Two rows of power transistors on a round driver board need cooling. The nearest cold metal is the motor housing, 30 mm in front of the board, with a brake in between. Make the heat path; 400 a year, inside a sealed joint.

Datum: the joint axis and the motor housing's rear face, depths counted backward.

- Housing: two M3 threads at x = ±10.5, y = 44.5, 8.5 deep.
- Brake: 80 across, to depth 22.
- Encoder ring, spinning: 42 across, depth 23 to 27.
- Board: 106 across, face at depth 30. The transistors stand 1 mm high, in rows at y = 26.6 and 45.4. Each row gets a soft pad 20 × 6 × 2, to be squeezed by a quarter. Between the rows, pins of the motor socket stick out of the board round y = 36.
- Standoffs at radius 44.5, the nearest 30° from the y axis.

The path has to climb past the brake and then reach inward over it. It is milled from 6061 in one piece, since a joint between two pieces would hold heat back.

The outline is a 30 mm wide slice of the 106 mm circle, from y = 22 outward. That clears the encoder ring by 1 mm. An 82 mm bore, 23 deep, makes room for the brake. It leaves a leg about 12 mm thick and a 4.5 mm shelf over the brake.

The part is 27.5 high and ends 2.5 mm from the board. Above 1 mm transistors that leaves 1.5 mm for the 2 mm pads, a squeeze of a quarter. A groove 12.7 wide and 2 deep clears the socket's pins.

At the groove the shelf adds 0.011 / (167 × 0.000075) = 0.9 K/W for the inner row. Its pad has 0.0015 / (5 × 0.00012) = 2.5 K/W, so the pad decides. The M3 heads are sunk in counterbores, 24 mm above the housing. The counterbores lie behind both ends of the outer row's pad, which is not squeezed there, and take 24 of its 120 mm². That leaves it 0.0015 / (5 × 0.000096) = 3.1 K/W. The inner row has 2.5 + 0.9 = 3.4 K/W with its shelf, so at equal heat it stays the warmer one.

The part in build123d (millimetres):

```python
"""Large heat bridge. It stands on the motor housing, reaches over the brake, and takes the heat of both rows of transistors through gap pads.
The housing's rear face lies at z = -58, and depths from it run toward -z."""

from build123d import *

SEAM = 0.8  # running gap between two links
CLEAR = {2: 2.4, 2.5: 2.9, 3: 3.4, 4: 4.5, 5: 5.5, 6: 6.6, 8: 9}
COVER_SINK = 6.5
BOARD_T = 1.6
READER = (6, 9, 2.5)  # encoder read head
OUT_RING_T = 6
RING_GAP = 0.5
BRAKE_HUB_GAP = 0.5
DOWEL_PLAY, HUB_DOWEL_PLAY = 0.03, 0.1  # beside a close pilot: play of a pin in a reamed hole, and in the drilled or milled hole of a large hub
SHIM = 0.2
SEAL_GLAND = 2.3
SEAL_LAND = 2
TUBE_WALL = 2
TUBE_STEP = 0.5
BUSH_L = 3
RISER = 12
BRIDGE_T = 3
TIE_SEAT = 10
SINK_W, SINK_SCREW, SINK_SCREW_X, SINK_GRIP, SINK_GROOVE = 30, (3, 30), 10.5, 24, 2  # heat bridge; the groove clears the motor socket's pins
SINK_GAP = 2.5


class Drive:
    """Sizes of one joint drive. z = 0 lies between motor housing and reducer, and the output looks up."""

    keepers, clamped, tongue = (1, 6), False, TIE_SEAT

    def __init__(self, **sizes):
        vars(self).update(sizes)
        self.drum_z = self.input_z - self.rotor_screw[1] + 4
        self.stack_z = self.stack_top - self.stack
        self.wall_z = self.stack_z - self.overhang - 2
        self.back_z = self.wall_z - self.bearing[2] - 1.5
        self.board_z = self.back_z - self.pillar
        self.shaft_end = self.board_z + READER[2] + RING_GAP
        self.out_ring_z = self.board_z - BOARD_T - READER[2] - RING_GAP
        self.brake_hub_z = self.back_z - BRAKE_HUB_GAP
        self.bridge_z = self.board_z - BOARD_T - RISER
        self.tongue_end = self.bridge_z - BRIDGE_T - self.tongue
        self.tube_d, self.steady_z = self.steady[0], self.input_z - self.steady[2]
        self.tube_bore, self.ring_seat = self.tube_d - 2 * TUBE_WALL, self.tube_d - 2 * TUBE_STEP
        self.spigot_top = self.out_z + self.disc_t + self.spigot_h
        self.link_hole = self.dowel[0] + (HUB_DOWEL_PLAY if self.sunk else DOWEL_PLAY)  # the driven link slips over the output flange's pin
        self.tube_end, self.tube_top = self.out_ring_z - OUT_RING_T - 0.5, self.spigot_top - BUSH_L
        self.lift = self.collar_t - self.sunk  # of z = 0 above the seam
        self.hub_z = self.lift + self.out_z + self.disc_t  # floor of the driven link's recess, from the seam
        self.head_room = self.lift + self.flange_t + self.screw[0] + 1
        self.track_d, self.seal_z = (self.od, SEAM + SEAL_LAND) if self.sunk else (self.body, self.head_room + SEAL_LAND)
        self.room_d, self.land_d, self.seal_d = self.od + 1, self.track_d + 1, self.track_d + 2 * SEAL_GLAND
        self.reader_r, self.chain_r = self.ring_d / 2 - READER[0] / 2, self.plug_r + 2


class CupDrive(Drive):
    """A drive whose reducer is a bare cup set, built in with a crossed roller bearing."""

    def __init__(self, **sizes):
        vars(self).update(sizes)
        self.teeth_d = 2.54 * self.size
        self.spline_top, self.cup_z = self.shield_t + self.spline_t, self.shield_t + self.cup_l
        self.front_z = self.input_z + 4.5
        self.washer_z = self.cup_z - self.boss_t - self.washer_t
        super().__init__(od=self.spline_d + 5, body=self.stator_d, flange_t=self.roller_z + self.outer_t, out_z=self.cup_z + self.inner_t + 2 * SHIM,
                         pilot_d=self.bore, pilot_z=self.cup_z - 3)


class HeavyDrive(CupDrive):
    """Its roller bearing bears the whole arm's tilt, 695 N m at a third of its static rating. The rings are clamped, and cover
    the bolt circle, so that this drive is screwed in from behind."""

    keepers, clamped = (1, 7), True


LARGE = HeavyDrive(name="Large", size=40, ratio=120, rated=294, average=451, peak=617, efficiency=0.7, motor=4.6,
                   spline_d=135, spline_t=17, pcd=120, cup_l=45.6, cup_wall=1.2, boss_d=64, boss_t=8.5, bore=32, cup_pcd=50, in_d=50, in_pcd=41, input_z=-9.5,
                   shield_t=4, front=(50, 65, 7), roller=(80, 120), roller_pcd=99, roller_z=55, outer_t=16, inner_t=22, washer_t=4, out_pcd=88, clamp_t=6, clamp_pcd=129,
                   screw=(6, 60), keeper=(6, 35), cup_screw=(8, 30), out_screw=(8, 20), rotor_screw=(4, 30), clamp_screw=(4, 16), dowel=(6, 12),
                   seat_grip=15, keeper_grip=3, case_thread=16, cup_thread=14, clamp_thread=11.5,
                   collar_t=9.5, sunk=41, case_d=108, seat_depth=17, disc_t=10, spigot_d=64, spigot_h=6, hub_wall=12, post_r=44,
                   stator_d=100, stack=30, stack_top=-11.5, overhang=6, rim=2.5, gap_d=75, rotor_bore=62, slots=24,
                   bearing=(30, 42, 7), shaft_bore=23, steady=(20, 27, 4), tube_seal=(26, 4), brake_d=80, brake_l=22, brake_pcd=71, brake_screw=(4, 25), brake_grip=18,
                   pillar_r=44.5, pillar=30, lead_hole=8, ring_d=42, board_d=106, plug_r=36, switch_row=9.4, groove_w=12.7, bundle=6.5)
DOWN = (Align.CENTER, Align.CENTER, Align.MAX)
UNDERSIDE = Plane((0, 0, 0), (1, 0, 0), (0, 0, -1))


def sink_holes(s):
    return [(side * SINK_SCREW_X, s.pillar_r) for side in (1, -1)]


def drilled(face, points, d, depth):
    with Locations(face), Locations(*points):
        Cylinder(d / 2, depth, align=DOWN, mode=Mode.SUBTRACT)


def level(z):
    return Plane.XY.offset(z)


def heat_bridge_outline(s):
    with BuildSketch() as plan:
        Circle(s.board_d / 2)
        with Locations((0, s.ring_d / 2 + 1)):
            Rectangle(SINK_W, s.board_d, align=(Align.CENTER, Align.MIN), mode=Mode.INTERSECT)
        fillet(plan.vertices(), 2)
    return plan.sketch


s = LARGE

face, height = UNDERSIDE.offset(-s.board_z - SINK_GAP), s.pillar - SINK_GAP
with BuildPart() as sink:
    extrude(level(s.back_z) * heat_bridge_outline(s), height, dir=(0, 0, -1))
    drilled(level(s.back_z), [(0, 0)], s.brake_d + 2, s.brake_l + 1)
    drilled(level(s.back_z), sink_holes(s), CLEAR[SINK_SCREW[0]], height)
    drilled(level(s.back_z - SINK_GRIP), sink_holes(s), COVER_SINK, height)
    with Locations(face), Locations((0, -s.plug_r)):
        Box(SINK_W, s.groove_w, SINK_GROOVE, align=DOWN, mode=Mode.SUBTRACT)

result = sink.part
```
